A loader attachment hangs its load from a jib, and this piece closes the top of the box that joins the jib's root to a thin upright back plate. Measure forward from the plate's front face, down from its top edge and outward from the middle. The jib is 80 mm wide and 70 deep with 15 mm corner radii; its top face meets the plate 127 mm down and rises forward at 25°. The side sheets' upper inner edges run from 140 forward, 40 out and 121 down to the plate at 325 out and 8 down, and a 40 mm wide stay passes over the box level with the plate's top edge. The load is 16.3 kN, 804 mm forward, and must reach hook plates 295 to 315 mm out behind the back plate; 300 a year are needed, for outdoor use.

The load puts 16.3 × 0.804 = 13.1 kNm into the root, and the thin back plate cannot carry that sideways to the hooks. A flat sheet can, if it spans the full box. I laser-cut it from 10 mm S355; no fold is needed, because it meets its neighbours only at welded edges.

Between the given corners the sheet slopes at 39° and would be 180 mm long. At the back it is 650 mm wide. The jib comes up through it, so a notch 80.4 mm wide reaches 60 mm back from the theoretical point, with 15 mm corners to follow the tube. Behind the notch the sheet runs unbroken across the jib's top.

The two horns beside the jib would end in feather edges that burn away in welding. I cut off 4% of the sheet's length, which leaves ends about 11 mm wide. Stress along the seams is an estimated 190 MPa, to be tested.

CAD program (FreeCAD, mm):

```python
"""Root top.

The sheet is drawn flat. Its origin is the theoretical front point, in the middle of the underside:
140 forward of the back plate's front face and 121 below its top edge. x runs rearward up the
39 degree slope, y across, and z out of the box.
In the sums, u runs rearward and w up from the foot of the frame that holds the back plate;
the plate's front face is at u = 20 and its top edge at w = 930.
"""

import math
import FreeCAD as App
import Part
from FreeCAD import Vector

FOOT_X, LEAN = 982, 11.5                      # place of the parked frame's foot, and the frame's forward lean in degrees
SOCKET = 40
BACK_U = SOCKET / 2                           # the back plate's front face
JIB = 70
JIB_W = 80
JIB_R = 15
JIB_RISE = 13.5
TIP_X = -13
TIP_Z = 960
WEDGE_T = 10                                  # the rated load gives a nominal 190 MPa along the root's seams
WEDGE_HALF, WEDGE_NOSE, WEDGE_TOP, WEDGE_LIFT = 325, 140, 922.2, 16
CUT_PLAY = 0.4


def sin(angle):
    return math.sin(math.radians(angle))


def cos(angle):
    return math.cos(math.radians(angle))


def tan(angle):
    return math.tan(math.radians(angle))


def heading(a, b):
    return math.degrees(math.atan2(b[1] - a[1], b[0] - a[0]))


JIB_ANGLE = JIB_RISE + LEAN
TIP_U, TIP_W = (TIP_X - FOOT_X) * cos(LEAN) + TIP_Z * sin(LEAN), (FOOT_X - TIP_X) * sin(LEAN) + TIP_Z * cos(LEAN)


def jib_w(u, above):
    """The height in the frame of a line so far above the jib's axis."""
    return TIP_W - (u - TIP_U) * tan(JIB_ANGLE) + above / cos(JIB_ANGLE)


WEDGE_APEX = Vector(BACK_U - WEDGE_NOSE, JIB_W / 2, jib_w(BACK_U - WEDGE_NOSE, WEDGE_LIFT - JIB / 2))
WEDGE_HIGH = Vector(BACK_U, WEDGE_HALF, WEDGE_TOP)
WEDGE_SLOPE = heading((WEDGE_APEX.x, WEDGE_APEX.z), (WEDGE_HIGH.x, WEDGE_HIGH.z))
WEDGE_BLUNT = 0.04                            # share of each sheet's point that is cut off

length, edge = WEDGE_NOSE / cos(WEDGE_SLOPE), JIB_W / 2 + CUT_PLAY / 2
notch = (JIB - WEDGE_LIFT) / sin(WEDGE_SLOPE + JIB_ANGLE)
half = [(length * WEDGE_BLUNT, JIB_W / 2 + (WEDGE_HALF - JIB_W / 2) * WEDGE_BLUNT), (length * WEDGE_BLUNT, edge), (notch, edge)]
outline = [(length, WEDGE_HALF), *half, *[(x, -y) for x, y in half[::-1]], (length, -WEDGE_HALF)]
points = [Vector(x, y, 0) for x, y in outline]
plate = Part.Face(Part.makePolygon(points + points[:1])).extrude(Vector(0, 0, WEDGE_T))
corners = [e for e in plate.Edges
           if abs(e.CenterOfMass.x - notch) < 0.01 and abs(e.CenterOfMass.z - WEDGE_T / 2) < 0.01]
plate = plate.makeFillet(JIB_R, corners)      # the notch follows the jib's corners

result = plate
Part.show(result)
```
